A finger exoskeleton's drive link ends in two plates, 5.5 mm apart. From between them, this part reaches forward over the finger and carries an adjustable cuff. Use the link's lower pivot as datum, with x to the fingertip and z away from the finger, in mm.

Attachment: 2 mm pins across the plates at (x 8.5, z −2.5) and (8.5, 8.5), and M2 screws from both sides at (8.5, 13). The plates' lower edge is at z −6.5.

Cuff: its groove is 9.6 wide with a floor at z −9.5, and 2.5 deep. An M3 clamp screw passes down into it and moves from x 14.5 to 24.5. A second M3 screw, 13 ahead of the first, moves with it, and so does a blade of 5.6 x 2.9 between them. These two screws should also end the travel. With the cuff back, its rear end is at x 10.5 and the groove's closed front end at x 40.9.

Load: 60 N across the part, at x 37.5 with the cuff fully forward. Eighty a year, near skin.

Everything that passes down into the cuff needs one long slot, and the slot decides the strength. It is 3.2 mm wide, in a blade 9 mm wide and 2.5 mm thick that fits the groove. With the cuff forward, bending where the slot reaches full width is 60 x (37.5 − 14.6) = 1370 N mm. The section left is 5.8 x 2.5²/6 = 6.04 mm³, or 5.86 mm³ with its edges broken, so the stress is about 234 MPa. That is too near the yield of 6061-T6, hence 7075-T6.

The slot runs from x 13 to 39. The clamp screw meets its rear end and the second screw its front end, which gives exactly 10 mm of travel.

A lug 5 mm long and 5.5 mm thick rises between the plates and also serves as their spacer. Its pin holes are reamed to 2.1 mm, so the pins go in freely while the M2 screws clamp. Lug and blade are milled from one block, with no joint at the root. The heel under the plates is 12 mm wide.

Left sharp from the mill, the edges of blade and heel could cut skin. They are chamfered by 0.2 mm above and below, round the slot too; that adds about 3% to the stress at the slot, which the 234 MPa includes and 7075-T6 bears.

The model, in OpenSCAD:

```openscad
// Rail. Lies flat: X to the fingertip, Z away from the finger.

$fn = 96;
eps = 0.01;

gap = 5.5;  // between the two plates of a link
lug_hole = 2.1;
lug_pins = [[8.5, -2.5], [8.5, 8.5]];
cheek_tie = [8.5, 13];
rail_top = -7;
rail_t = 2.5;
rail_w = 9;
rail_tip = 40.5;
rail_low = rail_top - rail_t;
rail_slot = 3.2;
heel_w = 12;
heel = [-3, 10];
edge_break = 0.2;  // the blade and the heel lie near skin
lug = [6, 11];
lug_top = 16.5;
cuff_travel = 10;
cuff_screw = 14.5;
knob_x = 27.5;
rail_slot_ends = [cuff_screw - 1.5, knob_x + cuff_travel + 1.5];

// A step that leans by angle from Y toward -X.
function lean(length, angle) = length * [-sin(angle), cos(angle)];

// The heading of a band from wheel a to wheel b (centre, radius); a negative radius turns to the right.
function course(a, b) =
    let (span = b[0] - a[0])
    atan2(span.y, span.x) - asin((b[1] - a[1]) / norm(span));

function full_turn(angle) = (angle % 360 + 360) % 360;

// How far a band turns on a wheel between two headings.
function wrap(before, after, radius) =
    radius > 0 ? full_turn(after - before) : -full_turn(before - after);

// The points of a band that runs anticlockwise round the wheels, moved inward by inset.
function outline(wheels, inset = 0) =
    let (n = len(wheels))
    [for (i = [0 : n - 1])
        let (
            wheel = wheels[i],
            before = course(wheels[(i + n - 1) % n], wheel),
            after = course(wheel, wheels[(i + 1) % n]),
            turn = wrap(before, after, wheel[1]),
            steps = ceil(abs(turn) * $fn / 360)
        )
        for (j = [0 : steps])
            wheel[0] - lean(wheel[1] - inset, before + turn * j / steps)];

// The rail from above: X to the fingertip.
root = heel[1] + 0.3;
half = [
    [[heel[0] + 2, -heel_w / 2 + 2], 2],
    [[root - 5, -heel_w / 2 + 2], 2],
    [[root, -rail_w / 2 - 3.5], -3.5]
];
rail_plan = concat(
    half,
    [[[rail_tip - rail_w / 2, 0], rail_w / 2]],
    [for (i = [2 : -1 : 0]) [[half[i][0].x, -half[i][0].y], half[i][1]]]
);

// A plate inside the band, with its top and bottom edges chamfered.
module plate(wheels, low, top, chamfer) {
    layers = [[low, chamfer], [low + chamfer, 0], [top - chamfer, 0], [top, chamfer]];
    n = len(outline(wheels));
    polyhedron(
        points = [for (layer = layers) for (p = outline(wheels, layer[1])) [p.x, p.y, layer[0]]],
        faces = concat(
            [[for (i = [0 : n - 1]) i]],
            [[for (i = [n - 1 : -1 : 0]) 3 * n + i]],
            [for (k = [0 : 2]) for (i = [0 : n - 1])
                let (a = k * n + i, b = k * n + (i + 1) % n)
                for (triangle = [[a, a + n, b + n], [a, b + n, b]]) triangle]
        )
    );
}

module slot_layer(z, h, r1, r2) {
    hull()
        for (x = [rail_slot_ends[0] + rail_slot / 2, rail_slot_ends[1] - rail_slot / 2])
            translate([x, 0, z]) cylinder(h = h, r1 = r1, r2 = r2);
}

module slot() {
    r = rail_slot / 2;
    wide = r + edge_break + eps;
    slot_layer(rail_low - eps, rail_t + 2 * eps, r, r);
    slot_layer(rail_low - eps, edge_break + eps, wide, r);
    slot_layer(rail_top - edge_break, edge_break + eps, r, wide);
}

module lug_block() {
    translate([(lug[0] + lug[1]) / 2, 0, rail_top - edge_break])
        linear_extrude(lug_top - rail_top + edge_break)
            offset(r = 0.5)
                square([lug[1] - lug[0] - 1, gap - 1], center = true);
}

module cross_hole(at, d) {
    translate([at[0], 0, at[1]])
        rotate([90, 0, 0])
            cylinder(h = gap + 2 * eps, d = d, center = true);
}

difference() {
    union() {
        plate(rail_plan, rail_low, rail_top, edge_break);
        lug_block();
    }
    slot();
    for (pin = lug_pins) cross_hole(pin, lug_hole);
    cross_hole(cheek_tie, 2);  // tapped M2 right through, for the screws through the plates
}
```
